- Toothed belts drive the three wrist axes of a robot. The same small pulley is wanted on three motors and two driven shafts, 1,500 a year.
- Belt: HTD, 5 mm pitch, 15 mm wide, running from 8 to 23 mm above the seat (the datum). In one drive it turns a 72-tooth pulley at 2.25:1; the other two drives are 1:1.
- Shaft: 19 mm, ending 24 mm above the seat, with a 6 × 6 × 18 key from 3 to 21 mm and an M6 thread in its end.
- Seat: on the motors a shoulder 25 mm across. On the driven shafts it is a ball bearing's inner ring, 27 mm across, whose outer ring must not be touched.
- A separate disc, screwed to the shaft's end, clamps the pulley and guides the belt's outer edge.
- 9.6 N m at peak, 3,050 rpm, dry under a cover. It must pass a 70 mm hole.

A 72-tooth partner at 2.25:1 means 32 teeth, 49.8 mm over the tips. The 9.6 N m peak makes a belt force of about 380 N.

From the seat up, there is first a collar 26 mm across and 3 mm high, which bears on the inner ring only. Then comes a fixed rim, 56 mm across and 3 mm thick, and 19 mm of teeth, which leaves the belt 2 mm on each side. The outer end has no rim, so the belt slides on from there. The pulley is 25 mm long, 1 mm more than the shaft, so the end disc clamps the pulley and not the shaft.

The keyway runs right through for broaching. It leaves the collar very thin at that spot, but the key starts above it. The key presses on the hub with 9.6 / 0.0095 = 1,010 N over 12 × 2.5 mm, about 34 MPa, which 6061-T6 bears, and aluminium keeps the inertia low.

The blank is turned, and the tooth spaces are drilled, opened and rounded on the mill. The bore is H7.

CAD program (CadQuery, mm):

```python
"""Pulley."""

from math import acos, cos, degrees, pi, radians, sin
import cadquery as cq

LEAD = 0.5  # lead-in chamfer of seats and spigots
SHAFT = 19
KEY_WIDE, KEY_HIGH, KEY_SUNK = 6, 6, 3.5  # DIN 6885
BELT_PITCH = 5
PITCH_LINE = 0.57
SMALL_TEETH = 32
PULLEY_LONG = 25
PULLEY_RIM = 6
GROOVE_D, GROOVE_SUNK, TOOTH_ROUND = 3.3, 0.45, 0.5  # HTD 5M tooth space: 2.1 deep, flaring into rounded tips


def polar(r, angle):
    return cq.Vector(r * cos(radians(angle)), r * sin(radians(angle)))


def tip_radius(teeth):
    return round(teeth * BELT_PITCH / (2 * pi) - PITCH_LINE, 2)


def keyway_top(shaft_d):
    """From the axis to the floor of a hub's keyway, DIN 6885."""
    return shaft_d / 2 + KEY_HIGH - KEY_SUNK + 0.3


def pulley_teeth(teeth):
    """Each tooth's arcs as (centre of the groove before it, centres of its two rounded tips)."""
    tip = tip_radius(teeth)
    groove, crest, apart = tip - GROOVE_SUNK, tip - TOOTH_ROUND, GROOVE_D / 2 + TOOTH_ROUND
    half, pitch = degrees(acos((groove ** 2 + crest ** 2 - apart ** 2) / (2 * groove * crest))), 360 / teeth
    return [[polar(r, k * pitch + angle) for r, angle in ((groove, 0), (crest, half), (crest, pitch - half))] for k in range(teeth)]


def on_tip(crest, direction):
    """The point of a tip's rounding in that direction from its centre."""
    return crest + direction.normalized() * TOOTH_ROUND


def pulley_outline(teeth, z):
    tip, centres = tip_radius(teeth), pulley_teeth(teeth)
    start = on_tip(centres[-1][2], centres[0][0] - centres[-1][2])
    wheel = cq.Workplane("XY", origin=(0, 0, z)).moveTo(start.x, start.y)
    for k, (groove, first, second) in enumerate(centres):
        beyond = centres[(k + 1) % teeth][0]
        rise, fall = (groove - first).normalized(), (beyond - second).normalized()
        out_first, out_second = first.normalized(), second.normalized()
        wheel = (
            wheel
            .threePointArc(groove - groove.normalized() * (GROOVE_D / 2), on_tip(first, rise))
            .threePointArc(on_tip(first, rise + out_first), out_first * tip)
            .threePointArc((first + second).normalized() * tip, out_second * tip)
            .threePointArc(on_tip(second, out_second + fall), on_tip(second, fall))
        )
    return wheel.close()


hub = cq.Workplane("XY").circle(13).extrude(PULLEY_RIM)
rim = (
    cq.Workplane("XY", origin=(0, 0, 3))
    .circle(28)
    .extrude(PULLEY_RIM - 3)
    .faces("<Z")
    .edges()
    .chamfer(LEAD)
)
toothed = pulley_outline(SMALL_TEETH, PULLEY_RIM).extrude(PULLEY_LONG - PULLEY_RIM)

bore = cq.Workplane("XY").circle(SHAFT / 2).extrude(PULLEY_LONG)
keyway = (
    cq.Workplane("XY")
    .center(keyway_top(SHAFT) / 2, 0)
    .rect(keyway_top(SHAFT), KEY_WIDE)
    .extrude(PULLEY_LONG)
)

result = (
    hub.union(rim)
    .union(toothed)
    .cut(bore)
    .edges("%CIRCLE")
    .edges(cq.selectors.BoxSelector((-11, -11, -1), (11, 11, PULLEY_LONG + 1), boundingbox=True))
    .chamfer(LEAD)
    .cut(keyway)
)
```
